Cables and air hoses, a bundle of up to 13 mm, run through the middle of a robot joint whose motor shaft spins at 3,400 rpm. They must never touch it. I want a fixed tube between the two, 1,800 a year.

Measure from the outer face of the drive's rear cap. The cap is 3 mm thick there, and its bore can be made to suit. The shaft runs from 10.5 to 70 mm and is bored 20 mm. Beyond it, the next link has a bore of 19.2 mm from 70.5 to 73.5 mm, and turns slowly round the tube's end by up to 180 degrees each way.

At the cap end the tube also holds a nylon bell-mouth ring, 23.9 mm across and 3.5 mm thick, flush with the cap. The bundle twists and slides a little in grease. There is no other load.

Space across is the whole problem: 20 mm of shaft bore outside and a 13 mm bundle inside. I make the tube 19 mm outside and 17 mm inside. That keeps 0.5 mm from the shaft all round and leaves the bundle 4 mm of play in which to twist.

A 1 mm wall over 68 mm long has to stay straight and smooth, so it is turned from stainless steel 303, which cuts well and does not rust against the cables.

The head is 26 mm across and bonded into the cap. A 28 mm collar, 1.5 mm thick, bears on the cap's inner face and sets the depth. A pocket, 24 mm across and 3.5 mm deep, takes the nylon ring.

The far end runs in the next link's bore with 0.1 mm all round, which steadies it. It stops 0.5 mm short of the bore's end, so the link never pushes on it.

CAD program (OpenSCAD, mm):

```openscad
/* Guard tube 20. Keeps the harness off the motor shaft. Its head takes a cable bush and is bonded into the rear cap, and its tip runs in the next link.
The outer face of the rear cap lies at z = -34.5, and z runs from there toward the next link. */

$fn = 96;

SLIP = 0.04;  // play of a pilot or bonded seat

length = 19;  // of the reducer
gear_face = 12;
wall = 3;  // between gear and motor
shaft_bore = 20;
cable_bore = 17;
stack = 9;
field = 8;  // length of the brake's magnet
cap_back = 3;

WINDING = 2.5;
WINDING_GAP = 2;
BUSH_LONG = 3.5;
BUSH_WALL = 3.5;

out_face = gear_face + length;
stack_front = gear_face - wall - WINDING_GAP - WINDING;
motor_back = stack_front - stack - WINDING;
brake_back = motor_back - 8 - field;
cap_floor = brake_back - 8.5;
back = cap_floor - cap_back;
guard = shaft_bore - 1;
bush = cable_bore + 2 * BUSH_WALL;  // the cable bush's seat, and its floor in the next link
bush_floor = out_face + 8;
guard_head = bush + 2;

head_chamfer = 0.3;
tip_chamfer = 0.4;

// A half section of (radius, z) corners, to revolve about z.
module guard_section() {
    end = bush_floor - 0.5;
    seat = (guard_head - SLIP) / 2;
    collar = guard_head / 2 + 1;
    floor_z = back + BUSH_LONG;

    polygon([
        [cable_bore / 2, floor_z],
        [bush / 2, floor_z],
        [bush / 2, back + head_chamfer],
        [bush / 2 + head_chamfer, back],
        [seat - head_chamfer, back],
        [seat, back + head_chamfer],
        [seat, cap_floor],
        [collar, cap_floor],
        [collar, cap_floor + 1.5],
        [guard / 2, cap_floor + 1.5],
        [guard / 2, end - tip_chamfer],
        [guard / 2 - tip_chamfer, end],
        [cable_bore / 2 + tip_chamfer, end],
        [cable_bore / 2, end - tip_chamfer]
    ]);
}

rotate_extrude() guard_section();
```
